A robotic mower's outer body floats on four rubber posts and must move 5 mm any way when bumped. From the lawn under the rear axle (x forward, y sideways, z up, mm), the posts' M5 heads, 10 mm hexagons, are at 245, ±130, 170 and −55, ±103, 222. Pegs of 12 mm at 22, ±101 limit the float. Tyres 200 mm across turn about z 99. ASA covers stand on top on 7.5 mm bosses with 3.5 mm screws at x, y 165, ±141; 214, ±138; 349, ±113; −81, ±30; −20, ±104; and 95, ±111. A nose screws on at 376, ±100, 98. Fixed controls rise through the middle, within y ±66. Casters at 306, ±107 swing within 66 mm of their stems, below z 101; their fixed mounts rise through the deck to z 170. It meets sun, rain and knocks; 30,000 a year.

Knocks are this part's daily work, so it is moulded in PP, which bends and springs back, with a 2.8 mm skin. Plain PP turns brittle in the sun and cracks more easily in the cold, so the grade must be an impact copolymer with UV stabiliser.

Everything fixed needs room for the float. The pegs stand in 22 mm holes, which stop the shell after 5 mm. The opening round the controls is 80 mm to each side over most of their length, 14 mm more than they take up. It widens to 139 mm round the caster mounts. The wheel arches keep about 8 mm from the tyres, and the skirt ends 50 mm above the lawn.

Each post's head sits in a hexagonal socket under a cup, so it can't turn while its screw is driven from above.

PP and ASA shrink differently. The covers' bosses therefore stand in cups of 8.7 mm, and their screws pass through 4.5 mm holes, which leaves about 1 mm of play for the parts to shift. The nose's screws go into bosses braced by ribs, and two more ribs take a knock from the nose's legs.

CAD program (build123d, mm):

```python
"""Shell."""

import functools
import math
from build123d import *

FLOAT = 5  # the shell gives way by this much
SKIN = 2.8  # wall of shell and hood
SKIRT_Z = 50
SHELL_LINES = [
    [(418, 0, 32), (417.5, 0, 38), (417, 0, 44), (414.5, 0, 76), (412, 0, 98), (406, 0, 124)],
    [(414, 58, 32), (413.5, 58, 38), (413, 58, 44), (410.5, 55, 76), (408, 52, 98), (403, 44, 124)],
    [(401, 118, 32), (400.5, 118, 38), (400, 117, 44), (398.5, 108, 74), (398, 97, 92), (396, 82, 127)],
    [(392, 148, 32), (391.5, 147.5, 38), (391, 147, 44), (385, 141, 78), (383, 123, 98), (383, 108, 134)],
    [(377, 167, 31), (376.5, 166.5, 37), (376, 166, 43), (367, 161, 85), (362, 141, 108), (362, 129, 142)],
    [(352, 176, 30), (352, 175.5, 35), (353, 174.5, 41), (346, 169, 100), (339, 151, 121), (338, 142, 150)],
    [(329, 180, 30), (332, 178.5, 50), (337, 174.5, 52), (329, 171, 111), (322, 156, 130), (319, 149, 156)],
    [(313, 183, 30), (318, 180, 66), (323, 174, 69), (313, 171.5, 120), (307, 159, 137), (303, 152, 161)],
    [(296, 186, 30), (301, 182, 76), (304, 174.5, 80), (296, 171, 129), (291, 161, 143), (287, 154, 166)],
    [(270, 189, 30), (272, 184.5, 82), (274, 175.5, 87), (270, 170, 141), (267, 163, 151), (264, 157, 173)],
    [(235, 192, 30), (236, 187, 89), (237, 176.5, 96), (237, 168, 156), (235, 165, 164), (233, 160, 182)],
    [(195, 193, 30), (195, 188, 98), (198, 177, 105), (205, 166.5, 171), (205, 164.5, 179), (204, 161.5, 191)],
    [(152, 194, 30), (161, 188, 106), (169, 176.5, 112), (183, 166, 171), (183, 163.5, 184), (182, 160.5, 198)],
    [(114, 193, 38), (142, 187.5, 119), (153, 175, 125), (168, 164.5, 173), (168, 161.5, 188), (167, 158, 203)],
    [(90, 190, 70), (128, 185.5, 138), (143, 171, 145), (156, 161, 179), (156, 157.5, 193), (155, 154, 207)],
    [(79, 184.5, 118), (113, 181.5, 163), (132, 163, 170), (143, 154, 188), (144, 151, 199), (144, 148, 210)],
    [(68, 180.5, 152), (96, 177.5, 186), (119, 152, 194), (126, 146, 201), (129, 142.5, 207), (131, 139.5, 213)],
    [(50, 177, 173), (73, 174, 200), (101, 143, 209), (105, 139.5, 212), (108, 136.5, 215), (111, 134, 220)],
    [(25, 175.5, 183), (37, 172, 209), (61, 139, 221), (62, 135.5, 223), (63, 132.5, 226), (64, 130, 230)],
    [(-4, 175, 184), (0, 171, 214), (12, 138, 228), (12, 134.5, 230), (13, 131.5, 233), (13, 129, 237)],
    [(-42, 175, 172), (-36, 170, 217), (-29, 136, 230), (-28, 132.5, 232), (-28, 129.5, 234), (-27, 127, 238)],
    [(-81, 172, 145), (-70, 164, 218), (-59, 127, 229), (-58, 123.5, 231), (-57, 121, 233), (-56, 118, 237)],
    [(-108, 157, 130), (-95, 147, 217), (-81, 111, 228), (-79, 108.5, 230), (-77, 106, 232), (-75, 104, 236)],
    [(-121, 117, 125), (-110, 111, 216), (-97, 81, 226), (-94, 79.5, 228), (-92, 78, 230), (-90, 76, 234)],
    [(-128, 60, 125), (-119, 58, 215), (-108, 42, 224), (-105, 41.5, 226), (-102, 41, 228), (-100, 40, 232)],
    [(-130, 0, 125), (-122, 0, 215), (-111, 0, 224), (-108, 0, 226), (-105, 0, 228), (-103, 0, 232)],
]
SHELL_BLENDS = [2, 4, 5, 14]  # how far each crease is rounded
BELT = [(-150, 223), (-103, 232), (-56, 237), (0, 237.5), (64, 230), (120, 217), (182, 198), (264, 173), (338, 150), (396, 127), (440, 106)]
ARCH_FRONT = [(98, SKIRT_Z), (106, 73), (109, 96)]
ARCH = [(109, 96), (102.5, 137), (80.5, 173), (47, 197), (10, 207), (-20, 206), (-48, 199), (-75, 184), (-99, 160)]
TAIL_EDGE = [(-99, 160), (-160, 120)]
DECK_OPENING = [(-70, 0), (-68, 62, 14), (-36, 80, 20), (186, 80, 8), (200, 114, 6), (262, 114, 4), (268, 139, 4), (322, 137, 6), (337, 126, 6),
                (337, 100, 6), (358, 76, 4), (430, 76)]
HOOD_SCREWS = [(165, 141), (214, 138), (349, 113)]
RIM_SCREWS = [(-81, 30), (-20, 104), (95, 111)]  # the hood holds the rim's front down
SEAT_CUP, SEAT_HOLE = 8.7, 4.5  # 1.2 of room round each boss and 1 round its screw take up the unlike shrinkage of shell and covers
REAR_SINK = 0.4  # the short rear screws are sunk, to bite two diameters deep
NOSE_SCREW = (376, 100)
NOSE_LUG_Z = 98
NOSE_STOP_LOW = (382.4, 117)
CORNER_BOSS = (365, 159, 52)
POSTS = [(245, 130, 103), (-55, 103, 155)]  # the foot of each pair
POST_L, POST_INSERT = 67, (10, 2, 7, 11)  # the inserts at its ends: across flats, height of the hexagon, shank, length
LIMITER_D = 12
REAR_LIMITER = (22, 101)
SEAM = 0.3  # gap between neighbouring covers
NOSE_EDGE = [(0, 146), (58, 145, 14), (78, 127, 6), (121, SKIRT_Z)]  # (y, z)
PILOT = {2.2: 1.7, 2.9: 2.3, 3.5: 2.8, 4.2: 3.3}  # holes for thread-forming screws


def tan(degrees):
    return math.tan(math.radians(degrees))


def polar(r, degrees):
    return r * math.cos(math.radians(degrees)), r * math.sin(math.radians(degrees))


def pairs(spots):
    """Each spot (x, y, ...) and its mirror image across the centre line."""
    return [(x, side * y, *more) for x, y, *more in spots for side in (1, -1)]


def both(half):
    """A whole outline from its left half, which runs from one end to the other."""
    half = [p for p in half if p[1]]
    return half + [(x, -y, *r) for x, y, *r in half[::-1]]


def across(half):
    """The same for an outline (y, z) in front view."""
    return [(y, z, *r) for z, y, *r in both([(z, y, *r) for y, z, *r in half])]


def oblong(x0, x1, y0, y1, r=0):
    return [(x0, y0, r), (x1, y0, r), (x1, y1, r), (x0, y1, r)]


def contour(corners, z=0, grow=0, least=0.3):
    """The closed wire through corners (x, y) or (x, y, radius), set outward by grow; no radius shrinks under the least."""
    spots = [Vector(c[0], c[1], z) for c in corners]
    hand = math.copysign(1, sum(a.X * b.Y - a.Y * b.X for a, b in zip(spots, spots[1:] + spots[:1])))
    turns = []
    for k, spot in enumerate(spots):
        into, out = (spot - spots[k - 1]).normalized(), (spots[(k + 1) % len(spots)] - spot).normalized()
        tip = spot + Vector(into.Y + out.Y, -into.X - out.X) * (hand * grow / (1 + into.dot(out)))
        r = corners[k][2] if len(corners[k]) > 2 else 0
        if r:
            r = max(r + grow * hand * math.copysign(1, into.cross(out).Z), least)
            half = math.acos(into.dot(out)) / 2
            turns.append([tip - into * (r * math.tan(half)), tip + (out - into).normalized() * (r / math.cos(half) - r),
                          tip + out * (r * math.tan(half))])
        else:
            turns.append([tip])
    edges = []
    for turn, after in zip(turns, turns[1:] + turns[:1]):
        edges += [Edge.make_three_point_arc(*turn)] if len(turn) == 3 else []
        edges += [Edge.make_line(turn[-1], after[0])] if (turn[-1] - after[0]).length > 1e-6 else []
    return Wire(edges)


def slab(corners, z0, z1, draft=1.0, grow=0, on=Plane.XY):
    """An outline drawn at z0 and carried to z1, narrowing by the draft."""
    if not draft:
        return Solid.extrude(Face(on * contour(corners, z0, grow)), on.z_dir * (z1 - z0))
    return Solid.make_loft([on * contour(corners, z0, grow), on * contour(corners, z1, grow - tan(draft) * abs(z1 - z0))], ruled=True)


def peg(x, y, z0, z1, d, draft=1.0, on=Plane.XY):
    """A boss or a core pin of diameter d at z0, narrowing toward z1."""
    base = Plane(on.from_local_coords((x, y, z0)), on.x_dir, on.z_dir * math.copysign(1, z1 - z0))
    return Solid.make_cone(d / 2, d / 2 - tan(draft) * abs(z1 - z0), abs(z1 - z0), base) if draft else Solid.make_cylinder(d / 2, abs(z1 - z0), base)


def pilot(x, y, z0, z1, screw, on=Plane.XY):
    """The cored hole of a thread-forming screw, from its mouth at z0."""
    return peg(x, y, z0, z1, PILOT[screw] + tan(0.55) * abs(z1 - z0), 0.55, on)


def hexagon(x, y, flats):
    return [(x + dx, y + dy) for dx, dy in (polar(flats / math.sqrt(3), a) for a in range(0, 360, 60))]


def sideways(profile, y0=-250, y1=250):
    """A side view (x, z) carried across from y0 to y1."""
    return slab(profile, -y1, -y0, 0, on=Plane.XZ)


def flipped(shapes):
    """The shapes and their mirror images on the right side."""
    return [*shapes, *(s.mirror(Plane.XZ) for s in shapes)]


def cut(*shapes):
    add(list(shapes), mode=Mode.SUBTRACT)


def other(p):
    return Vector(p.X, -p.Y, p.Z)


def neighbours(line):
    return zip([other(line[1]), *line[:-1]], line, [*line[1:], other(line[-2])])


def poles(table):
    """The columns of a table as control points of splines that run through its points."""
    lines = [[Vector(*row[k]) for row in table] for k in range(len(table[0]))]
    return [[p - (a - p * 2 + b) / 6 for a, p, b in neighbours(line)] for line in lines]


def inward(lines, wall):
    """The same lines, a wall's thickness under the surface that they span."""
    out = []
    for k, line in enumerate(lines):
        moved = []
        for i, (a, p, b) in enumerate(neighbours(line)):
            along = (b - p).normalized() + (p - a).normalized()
            normals = [along.cross(lines[j + 1][i] - lines[j][i]).normalized() for j in (max(k - 1, 0), min(k, len(lines) - 2))]
            moved.append(p - (normals[0] + normals[1]) * (wall / (1 + normals[0].dot(normals[1]))))
        out.append(moved)
    return out


def rounded(lines, blends):
    """Strips from line to line; each crease between two of them becomes a blend of three lines."""
    strips, last = [], lines[0]
    for before, line, after, size in zip(lines, lines[1:], lines[2:], blends):
        back = [min(size, 0.42 * (a - p).length, 0.42 * (b - p).length) for a, p, b in zip(before, line, after)]
        start, end = ([p + (q - p).normalized() * s for p, q, s in zip(line, side, back)] for side in (before, after))
        strips += [[last, start], [start, [(a + p * 2 + b) / 4 for a, p, b in zip(start, line, end)], end]]
        last = end
    return strips + [[last, lines[-1]]]


def spline(line):
    """The left half of a line round the mower; it crosses the centre line squarely."""
    first, last = Vector(line[0].X, line[1].Y / 3, line[0].Z), Vector(line[-1].X, line[-2].Y / 3, line[-1].Z)
    ends = [(line[0] * 2 + Vector(line[1].X, 0, line[1].Z)) / 3, (line[-1] * 2 + Vector(line[-2].X, 0, line[-2].Z)) / 3]
    points = [ends[0], ends[0] + Vector(0, first.Y, 0), *line[1:-1], ends[1] + Vector(0, last.Y, 0), ends[1]]
    return Edge.make_bspline(points, [0, 0, 0, *range(len(line)), *[len(line) - 1] * 3], 3)


def skin_faces(strips, caps=()):
    """Lofted strips, left and right, and flat caps on the level lines given."""
    faces = [f for strip in strips for f in Shell.make_loft([Wire([spline(line)]) for line in strip], ruled=len(strip) == 2).faces()]
    return flipped(faces) + [Face(Wire([spline(line), spline([other(p) for p in line])])) for line in caps]


def skinned(strips, caps=()):
    solid = Solid(Shell(skin_faces(strips, caps)))
    return solid if solid.volume > 0 else Solid(solid.wrapped.Reversed())


def sculpted(lines, blends, floor, roof):
    """The body inside character lines, closed by upright walls to two levels."""
    low, high = [Vector(p.X, p.Y, floor) for p in lines[0]], [Vector(p.X, p.Y, roof) for p in lines[-1]]
    return skinned([[low, lines[0]], *rounded(lines, blends), [lines[-1], high]], [low, high])


def longer(lines, by, end=-1):
    """The first or last strip, run on past its edge."""
    lines = list(lines)
    lines[end] = [p + (p - q).normalized() * by for p, q in zip(lines[end], lines[-2 if end else 1])]
    return lines


def belt_curve(lift=0):
    return Edge.make_spline([(x, -250, z + lift) for x, z in BELT])


@functools.cache
def belt(x):
    return belt_curve().intersect(Plane.YZ.offset(x)).vertices()[0].Z


def under_belt(lift=0):
    curve = belt_curve(lift)
    a, b = curve @ 0, curve @ 1
    return Solid.extrude(Face(Wire([curve, *Wire.make_polygon([b, (b.X, b.Y, -20), (a.X, a.Y, -20), a], close=False).edges()])), (0, 500, 0))


def under_skirt(grow=0):
    """All that lies below the shell's edge in side view: skirt, wheel arch and tail."""
    at = lambda p: Vector(p[0] * (1 + grow / 100), -250, p[1] + grow)
    rest = Wire.make_polygon([*map(at, TAIL_EDGE), at((-250, TAIL_EDGE[1][1])), at((-250, -30)), at((520, -30)), at((520, SKIRT_Z)),
                              at(ARCH_FRONT[0])], close=False)
    return Solid.extrude(Face(Wire([Edge.make_three_point_arc(*map(at, ARCH_FRONT)), Edge.make_spline([*map(at, ARCH)]), *rest.edges()])),
                         (0, 500, 0))


def nose_opening(grow):
    (y0, z0, _), (y1, z1) = NOSE_EDGE[-2:]
    edge = [*NOSE_EDGE[:-1], (y1 + (y1 - y0) * 0.3, z1 + (z1 - z0) * 0.3)]
    return slab(across(edge), 378, 440, 0, grow, Plane.YZ)


@functools.cache
def shell_body(wall=0):
    lines = longer(poles(SHELL_LINES), 7)
    return sculpted(inward(lines, wall) if wall else lines, SHELL_BLENDS, 15 - wall, 260 + wall)


def post_socket(x, y, z, way):
    """It keeps a post's insert from turning with its screw."""
    return slab(hexagon(x, y, POST_INSERT[0] + 0.3), z, z + way * 3, -1)


def nose_ribs():
    """On the left: the rib that takes a knock from the nose's leg, the gusset of the nose's screw boss, and the boss in the corner."""
    (x, y), (bx, by, bz) = NOSE_STOP_LOW, CORNER_BOSS
    web = lambda x0, y, z: slab(oblong(x0, 410, y - 0.8, y + 0.8), z, 150, -0.55)
    stop = web(360, y, SKIRT_Z + 3) & sideways([(x - 4, SKIRT_Z), (410, SKIRT_Z), (410, 150), (x - 17, 150), (x - 10, 70)])
    return [stop - (nose_opening(SEAM + 0.3) & sideways([(x - 0.1, 30), (450, 30), (450, 70), (x + 0.3, 70)])), web(*NOSE_SCREW, NOSE_LUG_Z + 3),
            peg(bx, by, bz, 130, 6, -0.55) + slab(oblong(bx - 0.8, bx + 0.8, by, 190), bz + 2, 130, -0.55)]


def screw_seat(x):
    return round(belt(x)) - 6


with BuildPart() as shell:
    add(shell_body() & under_belt())
    cut(shell_body(SKIN) & under_belt(-SKIN))
    cut(under_skirt())
    cut(slab(both(DECK_OPENING), 110, 260, 0) & under_belt(5) - under_belt(-6))
    cut(nose_opening(SEAM + 0.3))
    cut(*[peg(x, y, belt(x) - 8, belt(x) + 4, LIMITER_D + 2 * FLOAT, 0) for x, y in pairs([REAR_LIMITER])])
    # cups for the posts' screws, and seats for the screws of hood, rim and nose
    seats = pairs(HOOD_SCREWS + RIM_SCREWS)
    below = [peg(x, y, z + POST_L - 1.6, belt(x) + 6, 18.2, -1) for x, y, z in pairs(POSTS)]
    below += [peg(x, y, screw_seat(x), belt(x) + 4, SEAT_CUP + 4.1, -1) for x, y in seats]
    below += [peg(x, y, NOSE_LUG_Z, belt(x) + 4, 8, -0.6) for x, y in pairs([NOSE_SCREW])]
    add(Compound(below) & under_belt(-SKIN / 2))
    add([rib & shell_body(SKIN / 2) & under_belt(-SKIN / 2) for rib in flipped(nose_ribs())])
    cut(*[peg(x, y, z + POST_L + SKIN, 260, 13.5, -1) for x, y, z in pairs(POSTS)],
        *[peg(x, y, screw_seat(x) + SKIN, 260, SEAT_CUP, -1) for x, y in seats])
    cut(*[peg(x, y, z + POST_L - 1, z + POST_L + 4, 5.5, 0) for x, y, z in pairs(POSTS)],
        *[post_socket(x, y, z + POST_L, -1) for x, y, z in pairs(POSTS)],
        *[pilot(x, y, z - 1, z + 12, 3.5) for x, y, z in pairs([CORNER_BOSS])],
        *[peg(x, y, screw_seat(x) - 1, screw_seat(x) + REAR_SINK, SEAT_CUP - 0.5, 0) for x, y in pairs(RIM_SCREWS[:1])],
        *[peg(x, y, screw_seat(x) - 1, belt(x) + 4, SEAT_HOLE, 0) for x, y in seats],
        *[pilot(x, y, NOSE_LUG_Z, NOSE_LUG_Z + 12, 3.5) for x, y in pairs([NOSE_SCREW])],
        *[peg(x, y, NOSE_LUG_Z + 15, belt(x) + 4, 3.6, -0.6) for x, y in pairs([NOSE_SCREW])])

result = shell.part
```
